This is the visible cover of a desk robot's base, and it also carries the turning neck. Heights are from the desk; the pan axis is x = y = 0, front toward −y.

- Floor plate below: 220 by 160, corner radius 58, top at z = 7, M3 screws coming up at (±62, ±70.5).
- Pan unit: 72 across, M3 screws at (±36, ±20) pulling up to z = 72. A rubber ring on its bearing, from z = 80, must be squeezed to 2 mm.
- Neck: 50.6 across up to z = 109, turning, with a 52.6 flange at its foot; it goes in from above.
- Rear tray with switch and fan: 58 by 47 must show, centred at x = 17, z = 36, leaning 17.9°. Hold its top tongue (inner face y = 56.5, top z = 61) against a 30 N jab.
- Loudspeaker in the rear left corner, centred at (−64, 41, 40).
- Boards reach z = 66 at x = 74.

A hand may twist the neck with 2.94 N m. Indoors, sometimes in sun. 100 a year.

A hundred a year doesn't pay for a mould this size, so the shell is printed in PETG, which stands a sunny desk better than PLA. It prints upright on its rim, with sparse supports under the shoulders.

The 2.4 mm walls follow the tray's 17.9° lean at the back, round over at the shoulder and sweep up to a collar at z = 109, thinning to 1.3 mm at its rim. The collar's 53 mm bore lets the neck's flange through and leaves 1.2 mm round the rest.

The pan unit enters a 72.4 mm bore, which centres it. Its roof is at z = 82, exactly 2 mm above the bearing. Four bosses come down to z = 72 for threaded inserts; a 2.94 N m twist puts about 18 N on each, at 41 mm from the axis.

Behind the rear opening a 3 mm lip forms a groove. The tray's tongue slides up into it with 0.2 mm play as the floor goes on, so the lip takes part of the jab and the tray needs no screws at its top. Sixteen slots, 3.6 mm wide, let the sound out.

CAD program (CadQuery, mm):

```python
"""Base shell."""

import math
import cadquery as cq

WALL = 2.4
SLIP = 0.2  # a side, where a part is pushed into a print
LEAD = 0.4  # lead-in of bores and spigots
INSERT_D = 4
INSERT_HOLE = 7.5
BOSS_D = 9
SERVO_H = 32
FLOOR_Z = 3
FLOOR_T = 4
DECK_Z = FLOOR_Z + FLOOR_T
SEAM_Z = 109
BASE_FOOT = (110, 80, 22, DECK_Z)  # half width, half depth, half length of the flat at each end, height
BASE_SHOULDER = (99, 58, 3, 75)
BASE_THROAT = (32, 29.5, 0.3, 86)
BASE_COLLAR = (27.8, 27.8, 0.1, SEAM_Z)
EDGE_DOWN, EDGE_IN = 0.17, 0.16  # shares of the wall and of the shoulder that the rounded edge takes
BASE_LEAN = math.degrees(math.atan((BASE_FOOT[1] - BASE_SHOULDER[1]) / (BASE_SHOULDER[3] - DECK_Z)))
FLOOR_SCREWS = [(x, y) for x in (-62, 62) for y in (-70.5, 70.5)]
PANEL_Z, PANEL_X, OPENING_W, OPENING_H, OPENING_Y = 38, 17, 58, 47, -2.5  # the opening in the back, measured along its slope
TONGUE_Y = 56.5
KEEPER_T, KEEPER_Z, KEEPER_LEAD, GROOVE_TOP = 3, 55, 1, 61.5  # the groove for the rear panel's tongue, and the lip behind it
SPEAKER_AT = (-64, 41)
SPEAKER_TURN = 35
GRILLE_W, GRILLE_L, GRILLE_PITCH, GRILLE_N, GRILLE_AT = 3.6, 21, 6, 8, (-12, 38)
PAN_SERVO_Z = 46
BEARING_TOP = 80
CRADLE_Z = PAN_SERVO_Z + SERVO_H / 2
CRADLE_D = 72
CRADLE_EAR = 10
CRADLE_SCREWS = [(x, y) for x in (-36, 36) for y in (-20, 20)]
RING_FITTED = 2
ROOF_Z = BEARING_TOP + RING_FITTED
NECK_D, NECK_GAP = 52, 0.5
SPEAKER_W = 78  # frame's width, both ways


def sin(degrees):
    return math.sin(math.radians(degrees))


def cos(degrees):
    return math.cos(math.radians(degrees))


def rod(d, a, b, at=((0, 0),)):
    """Cylinders from a up to b."""
    return cq.Workplane("XY", origin=(0, 0, a)).pushPoints(at).circle(d / 2).extrude(b - a)


def bore(d, mouth, end, at=((0, 0),), lead=LEAD):
    """Holes with a lead-in at the mouth."""
    hole = (
        cq.Workplane("XZ")
        .polyline([(0, mouth), (d / 2 + lead, mouth), (d / 2, mouth + lead), (d / 2, end), (0, end)])
        .close()
        .revolve(360, (0, 0), (0, 1))
        .val()
    )
    return cq.Workplane("XY").pushPoints(at).eachpoint(lambda loc: hole.moved(loc))


def insert_holes(mouth, at):
    return bore(INSERT_D, mouth, mouth + INSERT_HOLE, at, lead=0.3)


def rear_wall(x):
    """On the outside of the base's leaning back, z pointing out."""
    return cq.Plane(
        origin=(x, BASE_FOOT[1] - (PANEL_Z - DECK_Z) * sin(BASE_LEAN) / cos(BASE_LEAN), PANEL_Z),
        xDir=(-1, 0, 0),
        normal=(0, cos(BASE_LEAN), sin(BASE_LEAN)),
    )


def rounded_rect(width, height, radius):
    return cq.Sketch().rect(width, height).vertices().fillet(radius).reset()


def between(a, b, share):
    return tuple(u + (v - u) * share for u, v in zip(a, b))


def base_skin(wall=0):
    """The leaning wall, the rounded edge and the concave flare as one loft; with wall, the room inside it."""
    level = wall / cos(BASE_LEAN)
    foot, shoulder, throat, collar = [
        (a - level * inward, b - level * inward, flat, z - wall * down)
        for (a, b, flat, z), inward, down in (
            (BASE_FOOT, 1, 0),
            (BASE_SHOULDER, 1 - 1.15 * sin(BASE_LEAN), 1.15),
            (BASE_THROAT, 1, 1.15),
            (BASE_COLLAR, 1, 0),
        )
    ]
    wall_top, edge_top = between(shoulder, foot, EDGE_DOWN), between(shoulder, throat, EDGE_IN)
    rows = [between(foot, wall_top, k / 9) for k in range(9)]
    for start, corner, end, steps in ((wall_top, shoulder, edge_top, 4), (edge_top, throat, collar, 11)):
        rows += [between(between(start, corner, k / steps), between(corner, end, k / steps), k / steps) for k in range(steps)]
    sections = [
        rounded_rect(2 * a, 2 * b, b - flat).wires().val().moved(cq.Location((0, 0, z)))
        for a, b, flat, z in rows + [collar]
    ]
    return cq.Workplane(obj=cq.Solid.makeLoft(sections))


# the collar's solid root
collar_root = cq.Workplane(
    obj=cq.Solid.makeCone(CRADLE_D / 2 + WALL, CRADLE_D, CRADLE_D / 2, pnt=cq.Vector(0, 0, BEARING_TOP - 3))
)

# bosses for the floor's screws, which run into the wall
floor_bosses = (
    cq.Workplane("XY")
    .pushPoints([(x, y + math.copysign(BOSS_D, y)) for x, y in FLOOR_SCREWS])
    .slot2D(3 * BOSS_D + 1, BOSS_D + 1, 90)
    .extrude(PANEL_Z + 10)
)

# a groove takes the rear panel's tongue as the floor goes on, and its lip bears a push on the switch
y, far = TONGUE_Y - SLIP, BASE_FOOT[1]
keeper = (
    cq.Workplane("YZ", origin=(PANEL_X, 0, 0))
    .polyline([
        (y - KEEPER_T, KEEPER_Z),
        (y - KEEPER_LEAD, KEEPER_Z),
        (y, KEEPER_Z + KEEPER_LEAD),
        (y, GROOVE_TOP),
        (far, GROOVE_TOP),
        (far, SEAM_Z),
        (y - KEEPER_T, SEAM_Z),
    ])
    .close()
    .extrude(OPENING_W / 2 - 1, both=True)
)

room = (
    base_skin(WALL)
    .cut(collar_root)
    .cut(rod(BOSS_D, CRADLE_Z + CRADLE_EAR, SEAM_Z, CRADLE_SCREWS))
    .cut(floor_bosses)
    .cut(keeper)
)

# the rear panel shows here
opening = (
    cq.Workplane(rear_wall(PANEL_X))
    .placeSketch(rounded_rect(OPENING_W, OPENING_H, 4).moved(cq.Location((0, OPENING_Y, 0))))
    .extrude(WALL + 1, both=True)
)

# the speaker's grille
grille = (
    cq.Workplane(
        cq.Plane(
            origin=(*SPEAKER_AT, 0),
            xDir=(cos(SPEAKER_TURN), sin(SPEAKER_TURN), 0),
            normal=(sin(SPEAKER_TURN), -cos(SPEAKER_TURN), 0),
        )
    )
    .center(*GRILLE_AT)
    .rarray(GRILLE_PITCH, GRILLE_L + WALL, GRILLE_N, 2)
    .slot2D(GRILLE_L, GRILLE_W, 90)
    .extrude(-SPEAKER_W)
)

shell = (
    base_skin()
    .cut(room)
    .cut(bore(CRADLE_D + 2 * SLIP, BEARING_TOP - 3, ROOF_Z))  # pilots the cradle; its roof squeezes the O-ring
    .cut(rod(NECK_D + 2 * NECK_GAP, BEARING_TOP, SEAM_Z + 1))
    .cut(insert_holes(DECK_Z, FLOOR_SCREWS))
    .cut(insert_holes(CRADLE_Z + CRADLE_EAR, CRADLE_SCREWS))
    .cut(opening)
    .cut(grille)
)

result = shell
```
